Please design the hand nut for a pipe clamp, 50,000 a year. Heights are from the face that presses on the clamp, along the thread's axis.

It runs on a 5/16-18 UNC bolt whose end stands 21.5 mm up when the joint is tight and 25.7 mm when the clamp is shut empty. The bolt's end should not stand out of the nut's top. The nut presses into a flat round recess, 13.5 mm across and 1 mm deep, cut by an 8.5 mm slot that opens to one side.

The clamp's round band, 31 mm in radius, has its axis 38 mm to the side and 11 mm below the face. Whatever the fingers press must clear the band by 8 mm.

A gloved hand tightens it to 2.8 N m with no more than 100 N from finger or thumb, giving 1.76 kN in the bolt. Keep within 25 mm of the thread's axis and 45 mm of height. It is washed and autoclaved at 121 °C, and must not hold water.

Finger force settles the span. With wings 40 mm across, pressed 16 mm from the axis, 2.8 N m takes 2.8 / (2 × 0.016) = 88 N on each. The wings are 11 mm thick with rounded edges, for a glove. Their undersides rise to 26 mm at the tips, which leaves over 10 mm to the band.

The nose is 12.5 mm across, so it drops into the recess with 0.5 mm all round and bears on both sides of the slot. From there the barrel widens to nearly 15 mm and stands 32.5 mm high, above the bolt's end.

Only the first 18 mm is threaded, 2.3 diameters, which is short enough to tap easily. Above that the bore opens to 9 mm and the bolt runs free. An 8 mm cross hole starts 0.5 mm below the floor of that wider bore, so water drains out.

Investment casting in 304 gives wings, barrel and cross hole in one piece. The nose is faced and the thread tapped in one set-up, to keep them square.

CAD program (build123d, mm):

```python
"""Wing nut."""

from build123d import *

THREAD_D = 7.94
NUT_H, HUB_H, HUB_D, HUB_R, BLEND_R = 36.5, 32.5, 15, 3, 1
WING_T, WING_END_H, WING_CROWN, WING_EDGE_R, WING_CORNER_R = 11, 10.5, 0.5, 2, 2.5
WING_SPAN, WING_ROOT_Z, SADDLE_W, SADDLE_Z = 40, 20, 25, 30.5
NOSE_D, NOSE_CHAMFER, NUT_THREAD_L, RELIEF_D = 12.5, 0.3, 18, 9
CROSS_D, CROSS_Z = 8, 21.5


def nut_casting():
    tip, end, saddle = WING_SPAN / 2 - WING_CROWN, NUT_H - WING_END_H, SADDLE_W / 2
    with BuildPart() as nut:
        with BuildSketch(Plane.YZ) as wings:
            with BuildLine():
                Line((0, WING_ROOT_Z), (tip, end))
                SagittaArc((tip, end), (tip, NUT_H), -WING_CROWN)
                Line((tip, NUT_H), (saddle, NUT_H))
                mirror(about=Plane.YZ)
                ThreePointArc((saddle, NUT_H), (0, SADDLE_Z), (-saddle, NUT_H))
            make_face()
            fillet(wings.vertices(), WING_CORNER_R)
        extrude(amount=WING_T / 2, both=True)
        fillet(nut.faces().filter_by(Axis.X).edges(), WING_EDGE_R)
        with BuildSketch(Plane.XZ) as barrel:
            Polygon((0, 0), (NOSE_D / 2, 0), (HUB_D / 2, HUB_H), (0, HUB_H), align=None)
            fillet(barrel.vertices().sort_by(Axis.X)[-1], HUB_R)
        revolve(axis=Axis.Z)
        fillet(nut.edges(Select.NEW), BLEND_R)
        with BuildSketch(Plane.XY.offset(NUT_THREAD_L)):  # relief above the thread
            Circle(RELIEF_D / 2)
        extrude(amount=NUT_H, mode=Mode.SUBTRACT)
        with BuildSketch(Plane.YZ):  # cross hole, which drains the relief from below its floor
            with Locations((0, CROSS_Z)):
                Circle(CROSS_D / 2)
        extrude(amount=HUB_D, both=True, mode=Mode.SUBTRACT)
    return nut.part


with BuildPart() as nut:
    add(nut_casting())
    with BuildSketch(Plane.XY):
        Circle(THREAD_D / 2)
    extrude(amount=NUT_THREAD_L, mode=Mode.SUBTRACT)
    chamfer(nut.faces().sort_by(Axis.Z)[0].edges(), NOSE_CHAMFER)

result = nut.part
```
